Lead hot gas from a tee up to the top tube of a condenser coil, in a chiller made 1,500 times a year.

Datum is the tee's forward-facing mouth, a socket for 7.94 mm tube, 8 mm deep. The coil's tube opens 4.6 mm to the right, 90.5 mm forward and 178 mm higher. It faces right, and takes the same tube to the same depth.

The coil's flanges stand in between. They are 71 to 74 mm forward, reach 16.6 mm to the right of the tee's axis, and go up past the coil's tube. Nearer the tee, the fan shroud's flat wall runs 5.2 mm to the left of its axis; a pipe clip can be screwed there, 30 mm above it. The side panel's louvres begin 43 mm to the right.

The gas is R134a at up to 20.7 bar and about 90 °C. The compressor shakes the tee through its own pipe, so this line has to steady it.

The coil's mouth lies behind a flange, so the pipe can't go straight there. It also has to hold the tee steady, which calls for a stretch beside the shroud. I do these one after the other.

From the tee the pipe runs forward 41 mm to its first corner and then climbs 100 mm close to the shroud's wall, where a clip holds it. It then leans outwards by 21° until it is 30.6 mm further right. There it passes the flange's edge with 10 mm to spare, still 9 mm inside the louvres, and turns back into the coil.

That offset also gives the last bend its room: 18 mm of straight tube remains, 8 mm of it in the joint.

It is 7.94 × 0.7 mm copper, brazed at both ends. Pressure gives 2.07 × 7.94 / 1.4 = 11.7 MPa. All four bends have a radius of 15.9 mm, two diameters, for one tool on the CNC bender.

The part in CadQuery (millimetres):

```python
"""Condenser line.

The origin is on the floor under the middle of the cabinet's rear; x points right, y forward, z up.
The tee's mouth is at (155.37, 425, 170), and the pipe starts 8 mm inside it.
"""

import cadquery as cq

DEPTH = 563
SKIN = 1.2
FRAME = 1.5
CLIP = 1.2
TUBE_PITCH = 28
LEVELS = 10
COIL_Z = 222
COIL_HALF = 149
COIL_DEPTH = 64
COIL_END = 160
COIL_Y = DEPTH - FRAME - COIL_DEPTH / 2
LEVEL_Z = [COIL_Z + (LEVELS - 1) * TUBE_PITCH / 2 - k * TUBE_PITCH for k in range(LEVELS)]
ROW_Y = (COIL_Y - TUBE_PITCH / 2, COIL_Y + TUBE_PITCH / 2)
LINE = (7.94, 0.7)
SOCKET = 8
LINE_X = 186
LOOP_X = COIL_HALF + SKIN + CLIP + LINE[0] / 2
RISER_Y = 466
HOT_TEE_Y = 410
HOT_TEE_Z = 170
TEE_L = 30
CONDENSER_RUN = [
    (LOOP_X, HOT_TEE_Y + TEE_L / 2 - SOCKET, HOT_TEE_Z),
    (LOOP_X, RISER_Y, HOT_TEE_Z),
    (LOOP_X, RISER_Y, 270),
    (LINE_X, RISER_Y, LEVEL_Z[0]),
    (LINE_X, ROW_Y[0], LEVEL_Z[0]),
    (COIL_END - SOCKET, ROW_Y[0], LEVEL_Z[0]),
]
points = CONDENSER_RUN
size = LINE
radius = 2 * LINE[0]

d, wall = size
path = cq.Wire.makePolygon([cq.Vector(*p) for p in points]).fillet(radius)
pipe = (
    cq.Workplane("XZ", origin=points[0])
    .circle(d / 2)
    .circle(d / 2 - wall)
    .sweep(cq.Workplane(obj=path))
)

result = pipe
```
